200 small fixing points a year, eight to a robot: they hold the lower edges of the lift module's side covers.

The covers are 3 mm aluminium sheet and hang just outside the edge of the module's steel bottom plate, their inner face in line with that edge. Each is held by M6 screws from outside, 25 mm above the plate's top. Count on knocks of 300 N, square to the cover, at any screw. A drive chain runs 86 mm inside the cover's face, so stay well clear of it. The covers come off for service, so the thread must last and must not turn with the screw. The bottom plate is part of a welded steel frame, coated after welding.

A nut behind the cover would be out of reach, so the thread belongs in a solid block that is welded to the bottom plate. 30 x 15 flat bar in S355, sawn 35 long and stood on end, needs only one drilled and tapped hole.

The M6 hole goes through the 15 mm at 25 up, with 7 mm of steel above it. A 12 mm screw through the 3 mm cover engages 9 mm, one and a half diameters, and steel stands repeated use better than a thread in sheet.

A 300 N knock at 25 mm is 7.5 N m at the foot, under 7 MPa in a 30 x 15 section. The block's outer face is set in line with the plate's edge, so the cover lies flat on it. Only 15 mm deep, it leaves 71 to the chain. It is coated with the frame, its thread masked.

The part in CadQuery (millimetres):

```python
"""Cover lug."""

import cadquery as cq

# forward, left, up; the origin is the middle of the lug's foot; BASE_H, SOLE_TOP and LUG_HOLE_Z are heights above the floor
BASE_H = 370
SOLE_T = 5
SOLE_TOP = BASE_H + SOLE_T
BAR_W = 30
BAR_T = 15
LUG_H = 35
LUG_HOLE_Z = 400

result = (
    cq.Workplane("XY")
    .box(BAR_W, BAR_T, LUG_H, centered=(True, True, False))
    .faces(">Y")
    .workplane(origin=(0, 0, LUG_HOLE_Z - SOLE_TOP))
    .hole(6)
)
```
